As a toy robot walks, one rocking part swings both arms and turns the head. Heights are from its underside, on its pivot axis.

- Pivot: the end of a steel shaft, 2.5 mm across and 3 high, turning at 228 rpm inside the part.
- Drive: an upright 3.6 mm pin, up to 2.7 high. It circles at 3.1 mm radius about a point 12 to the robot's right.
- Arms: 3.6 mm balls, 19.4 to each side, 1.5 high. They move fore and aft, in opposite senses, and rise by 0.8.
- Head: a slot of 6.5 x 1.9 mm, its long side from left to right, from 41.9 to 45 high, reached through a 7.4 mm hole at 31 to 33. If a child forces the head, it stops at 18° each way; nothing may break.
- Obstacles ahead: a motor's flat 7 mm off, 13 wide; its cradle 8.5 off, from 7 to 11.4 to each side; a rib 5.8 off, 7 wide, up to 1.9 high.
- Obstacle behind: a circuit board 10.6 off, 20 to each side, from 0.6 high upward.
- Below: a fixed 5.6 mm boss round the shaft, 0.1 under the part, carries it. The drive pin's disc turns 0.2 under it.
- 100,000 a year.

The pin swings the part by asin(3.1 / 12) = 15° each way. The head may be held 18° the other way, so something has to twist by 33°. I let the link to the head do it: an upright blade, 7.2 x 2.6 mm at its root, in nylon. Over its 39 mm free length that takes about 0.1 N m, with some 20 MPa near the thinner tip. That is for nylon that has taken up moisture from room air, with a shear modulus near 400 MPa. Dry from the mould it has some 1000, which makes 0.26 N m and 45 MPa, about where it yields in shear. So the parts must be moistened before they are built in. Acetal would be stiffer and load the neck more.

The arms need a flat bar, 48.8 x 8.2 x 3 mm. When it swings, its front edge stays about 1 mm off the motor and 0.6 off the rib. Its rounded rear corners reach 9.6 back, 1 mm short of the board. Slots of 3.8 mm take the balls, which slide along them as the angle changes. On the right one long slot serves both the drive pin and the ball; on the left a short one is enough.

The pivot bore is 2.65 mm, with a lead-in below, and closed above by a 5.6 hub at the blade's foot. Every face draws upward or downward.

The part in CadQuery (millimetres):

```python
"""Beam. The drive pin rocks it; its slots swing both arms and its blade turns the head.
Drawn from its underside about the pivot; the robot looks toward -y, so its right is at -x.
The blade is a torsion spring: a forced head winds it by 33 degrees at most, with 0.1 N m and 20 MPa in moist nylon, before the head meets its stop."""

import math
import cadquery as cq

DRAFT = 1.2
PIN_DRAFT = 0.6
PLAY = 0.2
SHAFT_TOP = 2.5
BEAM_Z = 211.5
BEAM_T, BEAM_HALF, BLADE_W, BLADE_T, BLADE_SEAT, BALL_D, ROCKER_X = 3, 4.1, 7.2, 2.6, (253.4, 256.4), 3.6, 19.4
BEVEL = 0.4


def slope(degrees):
    return math.tan(math.radians(degrees))


reach, top = ROCKER_X + 5, BLADE_SEAT[1] - BEAM_Z

outline = cq.Sketch().rect(2 * reach, 2 * BEAM_HALF).vertices().fillet(3)
beam = cq.Workplane("XY").placeSketch(outline).extrude(BEAM_T, taper=DRAFT)
peg = cq.Workplane("XY", origin=(0, 0, BEAM_T)).circle(5.6 / 2).extrude(5.5 - BEAM_T, taper=PIN_DRAFT)

# The blade narrows by its draft, and ends in a bevel.
rise = top - BEVEL - BEAM_T
narrowing = 2 * rise * slope(PIN_DRAFT)
blade = cq.Workplane("XY", origin=(0, 0, BEAM_T)).rect(BLADE_W, BLADE_T).extrude(rise, taper=PIN_DRAFT)
blade_end = (
    cq.Workplane("XY", origin=(0, 0, top - BEVEL))
    .rect(BLADE_W - narrowing, BLADE_T - narrowing)
    .extrude(BEVEL, taper=45)
)
part = beam.union(peg).union(blade.union(blade_end))

for a, b in ((1.8 - reach, -6.4), (ROCKER_X - 3.2, reach - 1.8)):
    slot = (
        cq.Workplane("XY")
        .box(b - a, BALL_D + PLAY, BEAM_T + 2)
        .edges("|Z")
        .fillet(1.6)
        .translate(((a + b) / 2, 0, BEAM_T / 2))
    )
    part = part.cut(slot)

bore = (
    cq.Workplane("XZ")
    .polyline([
        (0, 0),
        ((SHAFT_TOP + 0.8) / 2, 0),
        ((SHAFT_TOP + 0.15) / 2, 0.3),
        ((SHAFT_TOP + 0.15) / 2, 3.8),
        (0, 3.8),
    ])
    .close()
    .revolve(360, (0, 0, 0), (0, 1, 0))
)

result = part.cut(bore)
```
